Friction hinges of 0.8 N m, one at each side, hold a machine's 1 kg clear guard wherever it is left, and the fixed leaf of each must be carried 15 mm inward of an upright side plate. Measured from the hinge axis, the leaf is 10 mm high and has M4 clearance holes 24 and 42 mm behind and 21 mm below, while the side plate is solid from 13 to 49 mm behind, with a pocket beyond. The guard's rear edge stands 12 mm behind the axis in the same gap and sweeps a radius of 16 mm, and at one side a lock's case begins 34 mm below the axis; the shop needs 60 spacers a year.

This is a spacer that must not let the leaf rock. A piece of 6061-T6 flat bar, sawn to 30 × 15 × 15 mm and drilled twice, does it; tumbling and anodising finish it.

The 15 mm thickness is the gap itself. The 30 mm length lies from 18 to 48 mm behind the axis. There it sits wholly on solid plate and stays 6 mm behind the shut guard. Its 15 mm height gives the leaf full support and ends 5.5 mm above the lock.

Both holes are 4.5 mm wide, so long M4 screws pass through leaf and block into the side plate and clamp them as one stack. The hinge's 0.8 N m and half the guard's weight, 5 N at 33 mm, make 0.97 N m. Across the 18 mm between the screws that is 54 N on each, which the clamped faces hold by friction.

The part in build123d (millimetres):

```python
"""Hinge block. Its origin lies on the side plate's face, 33 mm behind the hinge axis and 21 mm below it; x runs forward and z inward to the leaf."""

from build123d import *

BOTH = (-1, 1)
CUT = Mode.SUBTRACT
CLEAR = {2.5: 2.9, 3: 3.4, 4: 4.5, 5: 5.5, 6: 6.6, 8: 9}
HOOD_W = 440
SIDE_T = 12
INNER_X = HOOD_W / 2 - SIDE_T
GUARD_W = 415
GUARD_SIDE_T = 10
GUARD_IN = GUARD_W / 2 - GUARD_SIDE_T
LEAF_AT = 4.5
LEAF_PITCH = 18


def block(x0, x1, y0, y1, z0, z1, mode=Mode.ADD):
    with Locations(((x0 + x1) / 2, (y0 + y1) / 2, (z0 + z1) / 2)):
        Box(abs(x1 - x0), abs(y1 - y0), abs(z1 - z0), mode=mode)


def rod(d, z0, z1, at=(Location(),), mode=Mode.ADD):
    with Locations(*lift(at, (z0 + z1) / 2)):
        Cylinder(d / 2, abs(z1 - z0), mode=mode)


def drill(at, d, depth):
    rod(d, -depth, 0, at, CUT)


def clear(at, d, depth):
    drill(at, CLEAR[d], depth)


def lift(at, height):
    return [spot * Pos(0, 0, height) for spot in at]


def grid(dx, dy, z=0):
    return [Pos(i * dx / 2, j * dy / 2, z) for i in (BOTH if dx else [0]) for j in (BOTH if dy else [0])]


HINGE_BLOCK_H = INNER_X - GUARD_IN + LEAF_AT
HINGE_BLOCK_HOLES = grid(LEAF_PITCH, 0, HINGE_BLOCK_H)

with BuildPart() as spacer:
    block(-15, 15, -7.5, 7.5, 0, HINGE_BLOCK_H)
    clear(HINGE_BLOCK_HOLES, 4, HINGE_BLOCK_H)

result = spacer.part
```
